An operator winds each support of our balancing machine along its bed with a spanner. This shaft carries the spanner's torque to a chain sprocket.

Measure from the middle of the support's base, front negative. The base is 480 mm long. Plain bronze bushes of 20 mm bore sit at both ends (210 to 240 mm each way) and again at 180 to 198 mm. The sprocket, bore 20, sits at the middle and is secured by a 6 mm cross pin 14 mm behind it. Two 20 mm collars at 171 mm take the end thrust. All of these are in place before the shaft goes in from the front.

The tool is a 14 mm square socket. It must turn clear of a plate whose front edge is at -272. Nothing may project behind the base.

Torque is 7 N m. Chips and oily hands reach the front end. Yearly need: 240.

Because the shaft is pushed through bushes, collars and sprocket that are already in place, it has one diameter from end to end: 19.94 mm, which leaves 0.06 in the 20 mm bores. Bright C45 bar suits that. It is faced and chamfered on the lathe and ground centreless.

It is 548 mm long, from -308 to +240, so the rear end is flush with the base. The 14 mm square is milled on the first 20 mm. It ends at -288, so the socket works 16 mm clear of the plate's edge. A 14 mm square has a diagonal of 19.8, so it fits within the bar and needs no larger head.

At the square, 7 N m gives 7000/(0.208 × 14³), about 12 MPa in torsion. A 6 mm cross hole at +14 takes the sprocket's pin. Chamfers of 1 mm lead the shaft into the bushes. Chrome resists rust and wear at the exposed end.

The model, in build123d:

```python
"""Traverse shaft."""

from build123d import *

RIGHT = (1, 0, 0)
BACK = (0, 1, 0)
UP = (0, 0, 1)
CUT = Mode.SUBTRACT
SHAFT_D = 20
SHAFT_OUT = 68
SHAFT_SQUARE = 14
SQUARE_L = 20
SHAFT_PLAY = 0.06
BASE_W = 480
SPROCKET_PIN_Y = 14


def at(point, z=UP, x=None):
    """A place whose z axis points along z."""
    return Location(Plane(origin=point, z_dir=z, x_dir=x or (BACK if abs(z[0]) > 0.5 else RIGHT)))


def rounds(d, points, way, length, mode=Mode.ADD):
    with Locations(*[at(p, way) for p in points]):
        Cylinder(d / 2, length, align=(Align.CENTER, Align.CENTER, Align.MIN), mode=mode)


def disc(d, z0, z1, mode=Mode.ADD):
    rounds(d, [(0, 0, z0)], UP, z1 - z0, mode)


def holes(d, points, way, depth):
    rounds(d, points, way, depth, CUT)


r, nose = (SHAFT_D - SHAFT_PLAY) / 2, -BASE_W / 2 - SHAFT_OUT
with BuildPart() as spindle:
    disc(2 * r, nose, BASE_W / 2)
    chamfer(spindle.edges().filter_by(GeomType.CIRCLE), 1)
    with Locations((0, 0, nose)), PolarLocations(SHAFT_SQUARE / 2, 4):  # square for the spanner
        Box(r, SHAFT_D, SQUARE_L, align=(Align.MIN, Align.CENTER, Align.MIN), mode=CUT)
    holes(6, [(-r, 0, SPROCKET_PIN_Y)], RIGHT, SHAFT_D)

result = spindle.part
```
